Hoses and cables roll in a ring-shaped trough in a robot's cast base as the robot turns. When they bow outward they would rub on the rough outer wall and its top edge.

What the lining has to suit:
- The wall leans outward, from 424 mm radius at the floor, 20 mm high, to 427 mm at the rim, 115 mm high.
- An opening at the back, 37° wide, stays free for the hoses.
- Hoses in 54 mm conduit, plastic outside, touch mainly the upper half of the wall.
- No holes may be drilled in the wall, which keeps water out.
- Worn linings are replaced on site.
- Two linings share the job on each robot: 3,000 a year.

The hoses need a smooth face instead of casting skin, and the wall can't be drilled. A glued strip of 2 mm ABS does that cheaply. It is laser-cut flat and needs no rolling: at this radius the bend strains it by only 1 / 424.5 = 0.24%, and ABS yields at about 2%, so it would spring back flat. It is bent by hand into the trough and held against the wall until the glue has set.

The strip is 50 mm high, from 68 to 118 mm. It covers the upper half of the wall and stands 3 mm above the rim, so the conduit meets plastic before the iron edge.

Its outside radius is 425.5 mm, which is the wall's own at the strip's lower edge. The wall leans away above, and glue fills the gap of up to 1.5 mm at the rim.

Each strip covers 158° and is 1.17 m long. Two of them leave the rear opening free.

The model, in CadQuery:

```python
"""Well liner."""

import cadquery as cq

LINER_R = 425.5
LINER_THICK = 2
LINER_FROM = 68
LINER_TO = 118
LINER_ARC = 158

liner = (
    cq.Workplane("XZ")
    .moveTo(LINER_R - LINER_THICK, LINER_FROM)
    .rect(LINER_THICK, LINER_TO - LINER_FROM, centered=False)
    .revolve(LINER_ARC, (0, 0, 0), (0, 1, 0))
)

result = liner
```
